This body guides three gripper jaws and holds their air cylinder. From the underside's centre, a 94.8 mm piston enters and its 36 mm recess must stop at height 23.5; the stem, 23.93 mm, carries three 15.5 mm arms, dropped in from above, that reach radius 27.5 and sink to height 32; jaws at 90, 210 and 330° have 29.92 x 12.92 mm feet from height 39.04, 16 mm necks and a covering plate at 60; midway between them sit M8 cap screws on radius 56, 15 mm sleeves on radius 29, side-clamped, and M4 screws on radius 16. A lower flange brings a 96.9 x 4.2 mm spigot, and eight M5 screws, two 6 mm dowels and a 3 mm pin on radius 55; hoses are G1/8, or air comes through the flange's two M5 ports on radius 54.5, at 255 and 285°, each sealed by a 6 x 1.5 mm O-ring; sensors are 8 mm; air reaches 8 bar, 1,333 N tips a jaw at height 121, and 1,000 are needed yearly.

The tipping load acts 75.5 mm above the middle of a jaw's foot, so each slot must resist about 100 N m while the jaw slides. I choose 7075-T6 for strength at low mass, turned and milled from bar, and hard anodise it against wear.

The T-slots are 30 x 13 mm with 16.3 mm necks, which also let the arms in from above. Their ledges have R1 roots and rise by 5° beyond radius 58, so a tipping jaw bears where the wall backs them.

The cylinder is 95 mm, widening to 97 mm at the mouth for the spigot, with a cone between them to lead in the piston seal. A 34 mm boss carries the stem seal and stops the piston at height 23.5.

The roof is 10 mm thick under the slots but 2.5 mm under the arm pockets. Across their 16.3 mm width, 0.8 MPa bends it to 0.8 x 16.3² / (2 x 2.5²) = 17 MPa. The piston loads it more: at the opening stop it presses the boss with 0.8 x 95² x π / 4 = 5,670 N. Six ribs of about 9.5 x 10 mm, between the arm and sleeve pockets, carry this over the 30.5 mm from the boss to the cylinder's wall. They bend to 5,670 / 6 x 30.5 / 2 / (9.5 x 10² / 6) = 91 MPa, and 7075-T6 yields above 400 MPa.

The model, in CadQuery:

```python
"""Housing."""

from math import cos, radians, sin, tan
import cadquery as cq

JAW_ANGLES = (90, 210, 330)
SIDE_ANGLES = (30, 150, 270)  # bevels, mounting holes and pockets lie midway between the jaws
EDGE = 0.3  # broken edges
LEAD = 0.5  # lead-in chamfers
POINT = 140  # drill point angle
CORE = {3: 2.5, 4: 3.3, 5: 4.2, 6: 5.0, 8: 6.8}
BODY_D, BODY_H = 125, 60
BEVEL_R, BEVEL_ANGLE = 45, 35
BEVEL_EDGE_R = 44.9  # their upper edges are broken at 45 degrees
SLOT_Z, SLOT_W, SLOT_H, NECK_SLOT_W = 39, 30, 13, 16.3
SLOT_ROOT = 1  # radius at the ledges' roots, behind the chamfers of the jaw's foot
LEDGE_END_R, LEDGE_LEAD = 58, 5  # from here the ledges rise by 5 degrees as a lead-in, so a tipping jaw bears where the wall backs them
UNDERCUT_R, UNDERCUT_DEPTH = 53, 0.4  # from here to the mouth the floor's corners are undercut with the same radius
MOUNT_R, MOUNT_D, RECESS_W, SEAT_Z = 56, 8.5, 15, 35  # for three ISO 4762 M8 screws on PCD 112
POCKET_R, POCKET_D, POCKET_DEPTH = 29, 15, 27  # for the spring sleeves of the optional pressure star
CLAMP_Z, CLAMP_BORE_D, CLAMP_FLOOR_R, CLAMP_M = 51, 11, 43.5, 5  # their radial clamp holes
LABEL_AT, LABEL_L, LABEL_W, LABEL_DEPTH = (23.3, -35.5), 25, 10, 0.3
BED_ANGLE, BED_D = 210, 8  # two round beds and a thread for the user's sensor bracket
BEDS = ((62.6, 29), (65, 16))  # radius and height of their axes
BRACKET_Z, BRACKET_TAP = 22, (3, 6, 8)
CHANNEL_ANGLE, CHANNEL_R, CHANNEL_W = 330, 57, 10  # upright sensor channel
LOCK_Z, LOCK_M, LOCK_BORE_D, LOCK_FLOOR = 32.5, 4, 4.2, 15  # the sensor's set screw, from the side
LOCK_TRIM_D, LOCK_TRIM_AT = 3, 20.7  # blunts the feather edge where its counterbore leaves the wall
BORE_D, ROOF_Z = 95, 29
MOUTH_D, MOUTH_H, BORE_LEAD = 97, 4.5, 4  # seat of the cover's spigot, then the seal's lead-in cone
MOUTH_LEAD = (0.6, 1.1)  # opens wider than the cover's O-ring stands
BOSS_D, BOSS_Z = 34, 23.5  # carries the stem seal and ends the opening stroke
STEM_D = 24
GLAND_DEPTH = 2.2
GLAND_W = 3.2
STEM_SEAL_Z = 27.5
ARM_POCKET_R, ARM_POCKET_Z = 26, 31.5  # as wide as the neck slots
ARM_RELIEF_W = 2  # groove in the stem bore at their floor; its chamfer clears the radius under the hook's arms
CROSSING_D = 38  # blunts the corners where the T-slots meet
RING_CORD = 1.5
RING_DEPTH = 1.15
DUCT_RING = 6
PORT_D = 9.728
PORT_CORE = 8.8
PORT_FACE_R, PORT_FACE_D, PORT_THREAD, PORT_DEPTH = 61.6, 16, 7, 10.6
PORT_A, PORT_B = (255, 10), (285, 28)  # angle and height
PORT_ANGLES = (PORT_A[0], PORT_B[0])
FEED_R, FEED_D, FEED_Z, FEED_H = 43, 22, 4, 2  # slot from port A into the mouth, below where the entering piston seal first touches
DUCT_D, DUCT_B_RISE = 3, 1.5  # from port B's floor into the cylinder, above the seal's track
RISER_R, RISER_D, RISER_DEPTH = 44, 6, 2.5  # joins duct B to the roof
BASE_PORT_R = 54.5
BASE_DUCT_R = 53
RING_GRIP = 0.2  # the small O-rings sit so much tight on their diameter, and stay put either way up
DUCT_RING_D = DUCT_RING + 2 * RING_CORD - RING_GRIP  # seat of the O-ring where each base duct crosses the cover's joint
BOLT_R = 55
BOLT_TAP = (5, 11, 14)
BOLT_ANGLES = tuple(a for a in range(0, 360, 30) if a not in (*SIDE_ANGLES, CHANNEL_ANGLE))
LOCATOR_ANGLES = (45, 225)
LOCATOR_D = 6
LOCATOR_DEPTH = 9
PIN_D = 3
PIN_SEAT = 5
COVER_PIN_ANGLE = 105
REAM_UNDER, REAM_SHORT = 0.2, 0.6  # a reamed hole is drilled so much smaller and deeper
ARM_Z = 32
SHOULDER_Z = 31.5
ARM_ROOT = ARM_Z - SHOULDER_Z  # radius between the stem and the arms
CAP_SCREW_R = 16
CAP_SCREW_M = 4
CAP_THREAD = 10
BODY_R = BODY_D / 2
UNDERCUT_INSET = SLOT_ROOT - UNDERCUT_DEPTH


def polar(r, angle, z=0):
    return (r * cos(radians(angle)), r * sin(radians(angle)), z)


def facing(angle, r, z):
    """The upright plane at radius r that looks outward; its y points up."""
    return cq.Plane(polar(r, angle, z), polar(1, angle + 90), polar(1, angle))


def from_below(r, angles, z=0):
    return [cq.Location(polar(r, a, z), (1, 0, 0), 180) for a in angles]


def bevel_plane(angle, r=BEVEL_R, lean=BEVEL_ANGLE):
    """Its y runs down the bevel."""
    return cq.Plane(polar(r, angle, BODY_H), polar(1, angle - 90), polar(cos(radians(lean)), angle, sin(radians(lean))))


def lock_plane():
    """Floor of the counterbore for the sensor's set screw."""
    out = cq.Vector(*polar(1, CHANNEL_ANGLE - 90))
    return cq.Plane(cq.Vector(*polar(CHANNEL_R, CHANNEL_ANGLE, LOCK_Z)) + out * LOCK_FLOOR, polar(1, CHANNEL_ANGLE), out)


def tip(d):
    """Height of a drill's point."""
    return d / 2 / tan(radians(POINT / 2))


def turned(profile):
    """A solid of revolution about Z from (radius, height) corners."""
    return cq.Workplane("XZ").polyline(profile).close().revolve(360, (0, 0, 0), (0, 1, 0)).val()


def drilled(d, depth):
    return turned([(0, 0), (d / 2, 0), (d / 2, -depth), (0, -depth - tip(d))])


def stepped(d, depth, core, core_depth):
    """A blind hole that is opened to d over part of its depth, with a chamfered mouth."""
    return turned([(0, 0), (d / 2 + EDGE, 0), (d / 2, -EDGE), (d / 2, -depth), (core / 2, -depth), (core / 2, -core_depth), (0, -core_depth - tip(core))])


def tapped(m, depth, core_depth):
    return stepped(m, depth, CORE[m], core_depth)


def reamed(d, depth):
    return stepped(d, depth, d - REAM_UNDER, depth + REAM_SHORT)


def groove(r, floor_r, z, width):
    """Corners of a seal groove in a turned profile, going up."""
    return [(r, z - width / 2), (floor_r, z - width / 2), (floor_r, z + width / 2), (r, z + width / 2)]


def both_sides(half):
    """A symmetric outline from its right half."""
    return [*half, *((-x, y) for x, y in reversed(half))]


def radial_slot(r, angle, z, length, width):
    """A level slot outline that runs outward; its inner end is centred at radius r."""
    plane = cq.Plane(polar(r + length / 2, angle, z), polar(1, angle), (0, 0, 1))
    return cq.Workplane(plane).slot2D(length + width, width)


def channel_sketch():
    """The sensor channel, which runs on through the bottom cover."""
    return radial_slot(CHANNEL_R, CHANNEL_ANGLE, 0, CHANNEL_W, CHANNEL_W)


# turned body with the cylinder, the roof's boss and the stem bore
housing = cq.Workplane(obj=turned([
    (MOUTH_D / 2 + MOUTH_LEAD[0], 0), (BODY_R - EDGE, 0), (BODY_R, EDGE), (BODY_R, BODY_H - EDGE), (BODY_R - EDGE, BODY_H),
    (STEM_D / 2 + LEAD, BODY_H), (STEM_D / 2, BODY_H - LEAD),
    (STEM_D / 2, ARM_POCKET_Z + ARM_RELIEF_W), (STEM_D / 2 + ARM_ROOT, ARM_POCKET_Z + ARM_RELIEF_W),
    (STEM_D / 2 + ARM_ROOT, ARM_POCKET_Z), (STEM_D / 2, ARM_POCKET_Z - ARM_ROOT),
    *groove(STEM_D / 2, STEM_D / 2 + GLAND_DEPTH, STEM_SEAL_Z, GLAND_W)[::-1],
    (STEM_D / 2, BOSS_Z + EDGE), (STEM_D / 2 + EDGE, BOSS_Z), (BOSS_D / 2, BOSS_Z), (BOSS_D / 2, ROOF_Z),
    (BORE_D / 2, ROOF_Z), (BORE_D / 2, MOUTH_H + BORE_LEAD), (MOUTH_D / 2, MOUTH_H), (MOUTH_D / 2, MOUTH_LEAD[1])]))

# T-slots for the jaws, and room under them for the wedge's arms
slot = cq.Sketch().rect(SLOT_W, SLOT_H).vertices(">Y").fillet(SLOT_ROOT).reset()
neck = both_sides([(NECK_SLOT_W / 2, SLOT_Z), (NECK_SLOT_W / 2, BODY_H - EDGE), (NECK_SLOT_W / 2 + 2 * EDGE, BODY_H + EDGE)])
for angle in JAW_ANGLES:
    housing = housing.cut(cq.Workplane(facing(angle, 0, SLOT_Z + SLOT_H / 2)).placeSketch(slot).extrude(BODY_D))
    housing = housing.cut(cq.Workplane(facing(angle, 0, 0)).polyline(neck).close().extrude(BODY_D))
    ledge = cq.Workplane(facing(angle, LEDGE_END_R, SLOT_Z + SLOT_H * 3 / 4)).rect(SLOT_W, SLOT_H / 2).val()
    ledge = ledge.fillet2D(SLOT_ROOT, ledge.Vertices())
    rise = cq.Vector(*polar(1, angle, tan(radians(LEDGE_LEAD)))) * BODY_R
    housing = housing.cut(cq.Workplane(obj=cq.Solid.extrudeLinear(ledge, [], rise)))
    housing = housing.cut(
        cq.Workplane(facing(angle, UNDERCUT_R, SLOT_Z + UNDERCUT_INSET))
        .rarray(SLOT_W - 2 * UNDERCUT_INSET, 1, 2, 1).circle(SLOT_ROOT).extrude(BODY_R))
housing = housing.cut(cq.Workplane("XY", origin=(0, 0, SLOT_Z)).circle(CROSSING_D / 2).extrude(SLOT_H))
for angle in JAW_ANGLES:
    housing = housing.cut(radial_slot(0, angle, ARM_POCKET_Z, ARM_POCKET_R, NECK_SLOT_W).extrude(SLOT_Z - ARM_POCKET_Z))

# bevels with their mounting recesses and holes
for angle in SIDE_ANGLES:
    for plane in (bevel_plane(angle), bevel_plane(angle, BEVEL_EDGE_R, 45)):
        housing = housing.cut(cq.Workplane(plane).rect(2 * BODY_D, 2 * BODY_D).extrude(BODY_D))
for angle in SIDE_ANGLES:
    housing = housing.cut(radial_slot(MOUNT_R, angle, SEAT_Z, RECESS_W, RECESS_W).extrude(BODY_H))
housing = housing.pushPoints([polar(MOUNT_R, a, SEAT_Z) for a in SIDE_ANGLES]).cskHole(MOUNT_D, MOUNT_D + 2 * EDGE, 90, SEAT_Z)

# pressure star pockets and their clamp holes
housing = housing.pushPoints([polar(POCKET_R, a, BODY_H) for a in SIDE_ANGLES]).cskHole(POCKET_D, POCKET_D + 2 * EDGE, 90, POCKET_DEPTH)
for angle in SIDE_ANGLES:
    clamp = facing(angle, CLAMP_FLOOR_R, CLAMP_Z)
    housing = housing.cut(cq.Workplane(clamp).circle(CLAMP_BORE_D / 2).extrude(BODY_R))
    housing = housing.pushPoints([cq.Location(clamp)]).cskHole(CLAMP_M, CLAMP_M + 2 * LEAD, 90, CLAMP_FLOOR_R - POCKET_R)

# threads for the centre cover, and the label's recess
housing = housing.pushPoints([polar(CAP_SCREW_R, a, BODY_H) for a in SIDE_ANGLES]).cskHole(CAP_SCREW_M, CAP_SCREW_M + 2 * EDGE, 90, CAP_THREAD)
housing = housing.cut(cq.Workplane("XY", origin=(*LABEL_AT, BODY_H)).slot2D(LABEL_L, LABEL_W).extrude(-LABEL_DEPTH))

# air ports on their spot faces; that of port A runs out at the bottom
housing = housing.cut(
    cq.Workplane(facing(PORT_A[0], PORT_FACE_R, 0)).slot2D(2 * PORT_A[1] + PORT_FACE_D, PORT_FACE_D, 90).extrude(PORT_FACE_D))
housing = housing.cut(
    cq.Workplane(facing(PORT_B[0], PORT_FACE_R, PORT_B[1])).circle(PORT_FACE_D / 2).extrude(PORT_FACE_D))
for angle, z in (PORT_A, PORT_B):
    port = [cq.Location(facing(angle, PORT_FACE_R, z))]
    housing = housing.pushPoints(port).cskHole(PORT_D, PORT_D + 2 * EDGE, 90, PORT_THREAD)
    housing = housing.pushPoints(port).hole(PORT_CORE, PORT_DEPTH)
    housing = housing.pushPoints(from_below(BASE_DUCT_R, [angle])).hole(DUCT_D, z)
housing = housing.pushPoints(from_below(BASE_PORT_R, PORT_ANGLES)).hole(DUCT_RING_D, RING_DEPTH)

# their ways into the cylinder
housing = housing.cut(cq.Workplane("XY", origin=polar(FEED_R, PORT_A[0], FEED_Z)).circle(FEED_D / 2).extrude(FEED_H))
housing = housing.pushPoints([cq.Location(facing(PORT_B[0], PORT_FACE_R, PORT_B[1] + DUCT_B_RISE))]).hole(DUCT_D, PORT_FACE_R - RISER_R)
riser = drilled(RISER_D, RISER_DEPTH)
housing = housing.pushPoints(from_below(RISER_R, [PORT_B[0]], ROOF_Z)).cutEach(lambda loc: riser.moved(loc), True)

# sensor beds with the bracket's thread
for r, z in BEDS:
    bed = cq.Plane(polar(r, BED_ANGLE, z), (0, 0, 1), polar(1, BED_ANGLE + 90))
    housing = housing.cut(cq.Workplane(bed).circle(BED_D / 2).extrude(BODY_R / 2, both=True))
bracket_tap = tapped(*BRACKET_TAP)
housing = housing.pushPoints([cq.Location(facing(BED_ANGLE, BODY_R, BRACKET_Z))]).cutEach(lambda loc: bracket_tap.moved(loc), True)

# sensor channel with its set screw's hole
housing = housing.cut(channel_sketch().extrude(SLOT_Z))
housing = housing.cut(cq.Workplane(lock_plane()).circle(LOCK_BORE_D / 2).extrude(BODY_R))
housing = housing.pushPoints([cq.Location(lock_plane())]).hole(LOCK_M, LOCK_FLOOR)
housing = housing.cut(
    cq.Workplane(facing(CHANNEL_ANGLE, CHANNEL_R, LOCK_Z)).center(-LOCK_TRIM_AT, 0).circle(LOCK_TRIM_D / 2).extrude(CHANNEL_W))

# threads and pin holes in the underside
bolt_tap = tapped(*BOLT_TAP)
housing = housing.pushPoints(from_below(BOLT_R, BOLT_ANGLES)).cutEach(lambda loc: bolt_tap.moved(loc), True)
locator = reamed(LOCATOR_D, LOCATOR_DEPTH)
housing = housing.pushPoints(from_below(BOLT_R, LOCATOR_ANGLES)).cutEach(lambda loc: locator.moved(loc), True)
cover_pin = reamed(PIN_D, PIN_SEAT)
housing = housing.pushPoints(from_below(BOLT_R, [COVER_PIN_ANGLE])).cutEach(lambda loc: cover_pin.moved(loc), True)

result = housing
```
